Each driven wheel of a 200 t self-propelled gantry is geared to its motor by three spur gears in a row. This is the middle one, which turns freely. Distances count from the face of the axle plate.
- Wheel gear with 64 teeth and pinion with 23, both module 6, 20°, lying from 5.9 to 65.9 mm.
- Their centres are 285 mm and 162 mm from this gear's axis, all on one line.
- It runs on a sealed roller bearing 70 x 110 x 54 mm, lying from 9.5 to 63.5 mm. The outer ring turns.
- A fixed spacer, 82 mm in diameter, fills the space between plate and bearing.
- Tooth force 69 kN, peak 103 kN, in both directions, at low speed.
- Packed in grease, in a guard 76 mm deep.
- 40 a year.

The centre distances settle the teeth: 285 = 3 x (64 + 31), and 162 = 3 x (31 + 23). So it has 31 teeth and the same 60 mm width as its mates.

At 69 kN the tooth root sees about 69,000 / (60 x 6 x 0.36) = 530 MPa, and an idler's teeth are bent both ways in every turn. That calls for a case-hardened steel, 16MnCr5, turned, hobbed and hardened. The bearing seat is left undersize and turned to its final bore after that, as hardening can shift it by as much as its 0.05 mm press fit. The teeth are thinned by 0.3 mm for backlash.

The bore is 109.95 mm, a press fit on the turning outer ring. It stops at a 3.6 mm shoulder on the plate side, which sets the bearing's place. The shoulder is open to 102 mm, so it clears the fixed 82 mm spacer by 10 mm all round and still covers 4 mm of the ring. About 30 mm of steel remains between the bearing seat and the tooth roots.

CAD program (build123d, mm):

```python
"""Idler gear. z = 0 is its face on the plate's side, 5.9 mm from the plate; CHEEK_FACE and the names in _Y count from the middle of the axle."""

import math
from build123d import *

T10 = 9.53
T38 = 38.1
BOTH = (-1, 1)
MODULE = 6
IDLER_TEETH = 31
BACKLASH = 0.3
GEAR_W = 60
GEAR_Y = 160
CHEEK_Y = 116
CHEEK_FACE = CHEEK_Y + T38
IDLER_BORE = 110
IDLER_BEARING_Y = CHEEK_FACE + T10
IDLER_SEAT = IDLER_BORE - 0.05
IDLER_SHOULDER = 102
STANDING = (Align.CENTER, Align.CENTER, Align.MIN)


def rod(d, z0, z1, plane=Plane.XY, mode=Mode.ADD):
    """A round boss or bore along the plane's normal."""
    with Locations(plane.offset(z0)):
        Cylinder(d / 2, z1 - z0, align=STANDING, mode=mode)


def teeth(count):
    """An involute spur gear's outline, 20 degrees, with a tooth on +x and the root fillets that the hob's rounded tip leaves."""
    pitch, angle, nose = MODULE * count / 2, math.radians(20), 0.2 * MODULE
    base, tip, half, deep = pitch * math.cos(angle), pitch + MODULE, (math.pi * MODULE / 2 - BACKLASH) / 2, 1.25 * MODULE - nose
    root, flank = [], []  # radius, and angle from the tooth's middle
    for normal in (math.pi / 2 - (math.pi / 2 - angle) * k / 5 for k in range(6)):
        x, y = deep / math.tan(normal) + nose * math.cos(normal), pitch - deep - nose * math.sin(normal)
        rolled = half + deep * (math.tan(angle) + 1 / math.tan(normal)) + nose / math.cos(angle)
        root.append((math.hypot(x, y), rolled / pitch - math.atan2(x, y)))
    for radius in (root[-1][0] + (tip - root[-1][0]) * (k / 5) ** 2 for k in range(1, 6)):
        roll = math.acos(base / radius)
        flank.append((radius, half / pitch + math.tan(angle) - angle - math.tan(roll) + roll))

    def laid(points, tooth, side):
        return [Vector(radius, 0).rotate(Axis.Z, 360 * tooth / count + side * math.degrees(turn)) for radius, turn in points]

    def land(a, b):
        return Edge.make_three_point_arc(a, (a + b).normalized() * a.length, b)

    edges = []
    for k in range(count):
        edges += [Edge.make_spline(laid(curve, k, side)) for side in BOTH for curve in (root, root[-1:] + flank)]
        edges += [land(laid(flank, k, -1)[-1], laid(flank, k, 1)[-1]), land(laid(root, k, 1)[0], laid(root, k + 1, -1)[0])]
    return Face(Wire.combine(edges, 1e-6)[0])


with BuildPart() as part:
    extrude(teeth(IDLER_TEETH), GEAR_W, dir=(0, 0, 1))
    rod(IDLER_SHOULDER, 0, GEAR_W, mode=Mode.SUBTRACT)
    rod(IDLER_SEAT, IDLER_BEARING_Y - GEAR_Y, GEAR_W, mode=Mode.SUBTRACT)

result = part.part
```
